- Turns a radio's tuning capacitor by a cord and, with the same cord, draws the dial pointer.
- Datum: the capacitor shaft's axis, heights from the front face of the steel plate behind.
- Shaft: 6 mm, splined, ending at height 9 mm; it turns 180° between its own stops.
- Cord: 0.6 mm braid, running at height 6 mm. The knob's spindle drives it at 2.8 mm radius.
- The half turn must take 4 to 7 turns of the spindle and move the pointer at least 90 mm.
- Both cord ends finish on this part. A tension spring, 4 mm across and 18 mm long when fitted, keeps them taut with a few newtons.
- Room: radius 39 mm (a pulley is next to it), height from 2.4 mm (the heads of the capacitor's screws) to 10.7 mm (the head of a bezel screw in front, 21 mm from the axis; the dial is at 13 mm).
- Dry room, hand speed. 50,000 a year.

Pointer travel asks for a cord radius of at least 90 / π = 28.6 mm, and the knob turns allow 22 to 39 mm. I choose 33.3 mm: 104.6 mm of travel in 5.9 turns. The groove's floor is therefore at 33 mm radius, and flanges 2 mm higher keep the cord in, within the room allowed.

It is injection moulded in ABS, with two slides forming the groove. The groove widens from 1.8 to 2.4 mm so that the slides draw freely. The body is a dish with a 1.5 mm web, which leaves space for the spring inside the rim.

Both cord ends enter through one 3 mm notch in the rim. One end is tied to a 3 mm peg on the web. The spring hooks on the same peg and pulls the other end.

The hub is 5.5 mm long and ends level with the shaft. Its 5.94 mm bore presses onto the splines, so no screw is needed.

The model, in CadQuery:

```python
"""Drum. Z runs forward along the shaft's axis from the drum's rear face, which is at height 3.5 mm."""

import cadquery as cq

SEAT_L = 5.5
SEAT_TIGHT = 0.06
SHAFT_D = 6
DRUM_R = 33
DRUM_W = 5
DRUM_GROOVE = 2.4

SPRING_PEG = (10, 17.2)

flange, r = (DRUM_W - DRUM_GROOVE) / 2, DRUM_R
drum = (
    cq.Workplane("XZ")
    .polyline([
        (0, 0), (r + 2, 0), (r + 2, flange), (r, flange + 0.3),
        (r, DRUM_W - flange - 0.3), (r + 2, DRUM_W - flange), (r + 2, DRUM_W),
        (r - 1.5, DRUM_W), (r - 1.6, 1.5), (5.2, 1.5), (5, SEAT_L), (0, SEAT_L),
    ])
    .close()
    .revolve(360, (0, 0, 0), (0, 1, 0))
    # foot of the rim
    .edges("%CIRCLE").filter(lambda e: abs(e.radius() - (r - 1.6)) < 0.001).fillet(0.6)
    # foot of the hub
    .edges("%CIRCLE").filter(lambda e: abs(e.radius() - 5.2) < 0.001).fillet(0.8)
    .faces("<Z").workplane(origin=(0, 0, 0)).hole(SHAFT_D - SEAT_TIGHT)
)

# notch for the cord's ends
notch = cq.Workplane("XY", origin=(r, 0, 1.7)).rect(6, 3).extrude(DRUM_W, taper=-2)

# peg for the spring's hook
peg = cq.Workplane(obj=cq.Solid.makeCone(1.5, 1.4, 5, pnt=cq.Vector(*SPRING_PEG, 1.5)))

result = drum.cut(notch).union(peg)
```
